A hobby servo needs a label that shows its type and supply voltage for as long as it flies, in damp air, sunlight and the odd oily finger. It goes on a flat, black glass-filled nylon surface 10.6 mm wide and 7.9 mm long, bounded by a round gear housing at one end and by rounded edges on the other three sides, and 30,000 are applied by hand each year.

Paper would soak up damp and oil, so this is self-adhesive polyester film, 0.1 mm thick. A steel-rule die cuts it, which is cheap for a plain outline.

At 6.8 x 9.6 mm it leaves 0.5 on each side of the 10.6 width and 1.1 in all along the length. That is enough for placing by hand without an edge riding up on the rounded border, where it would start to peel. The corners have a 0.5 radius for the same reason, since a sharp corner lifts first.

The model, in build123d:

```python
"""Label."""

from build123d import *

LABEL_L = 6.8
LABEL_W = 9.6
LABEL_T = 0.1
LABEL_R = 0.5

with BuildPart() as label:
    with BuildSketch():
        RectangleRounded(LABEL_L, LABEL_W, LABEL_R)
    extrude(amount=LABEL_T)

result = label.part
```
